Job: carry one quadcopter propeller and its gear at up to 5,500 rpm, passing 21 mN m upward and 1.5 N of lift downward. Measure from the shaft's lower end, z = 0; mm.

- Gear: pressed on from below over z = 0 to 5. It is acetal with a 2.96 bore.
- Two ball bearings, bore 3.00: at z = 6 to 8.5 and z = 28 to 30.5. The shaft must slip through both by hand.
- Plastic collar, bore 2.91: pushed on from above to z = 30.7 to 32.9.
- Propeller hub: z = 33 to 53. It has a round bore that becomes a D at z = 38.5, with its flat 1.05 from the axis. It must stop there and sit at a fixed angle, so that a 1.4 screw can cross hub and shaft at z = 42, square to the flat.

The propeller is changed by the user after crashes. Quantity: 200,000 a year.

Everything here fits on one plain diameter, so the shaft is a slug of drawn bar with no shoulders. Free-cutting 303 stainless turns and drills quickly and does not rust.

It is ground to 2.992 mm, 0.008 mm under the bearings' bores, to slip through them. Torsion at 21 mN m is about 35 MPa even in the two 0.7 mm strips beside the cross hole, so the bearings settle the diameter.

It is 45 mm long and ends inside the propeller's hub. From z = 38.5 up, a flat 1 mm from the axis drives the propeller. The flat's lower shoulder is the hub's stop, which brings the screw holes into line. The cross hole at z = 42 is 1.6 mm, so the 1.4 mm screw passes freely and cuts its thread in the hub alone. Flat and hole are machined in one set-up to keep them square.

The gear's end is knurled from z = 0 to 4.5, to 3.09 mm across the crests, to grip the acetal. The program draws this end plain. Both ends have 0.3 mm chamfers to lead the pressed parts on.

CAD program (build123d, mm):

```python
"""Rotor shaft. Flatted and cross-drilled for the propeller; the knurl for the gear, from z = 0 to 4.5, is not drawn."""

from build123d import *

BEARING = (3, 6, 2.5)
SHAFT_PLAY = 0.008
SHAFT_D = BEARING[0] - SHAFT_PLAY
SHAFT_Z = 57
SHAFT_L = 45
SHAFT_CHAMFER = 0.3
CROSS_Z = 99
CROSS_D = 1.6
FLAT_Y, FLAT_Z = 1, 95.5  # the flat clocks and drives the propeller, whose hub stops on the flat's shoulder
BOTTOM = (Align.CENTER, Align.CENTER, Align.MIN)

with BuildPart() as shaft:
    Cylinder(SHAFT_D / 2, SHAFT_L, align=BOTTOM)
    chamfer(shaft.edges().filter_by(GeomType.CIRCLE), SHAFT_CHAMFER)
    with BuildSketch(Plane.XZ):
        with Locations((0, CROSS_Z - SHAFT_Z)):
            Circle(CROSS_D / 2)
    extrude(amount=SHAFT_D, both=True, mode=Mode.SUBTRACT)
    with Locations((0, FLAT_Y, FLAT_Z - SHAFT_Z)):
        Box(SHAFT_D, SHAFT_D, SHAFT_L, align=(Align.CENTER, Align.MIN, Align.MIN), mode=Mode.SUBTRACT)

result = shaft.part
```
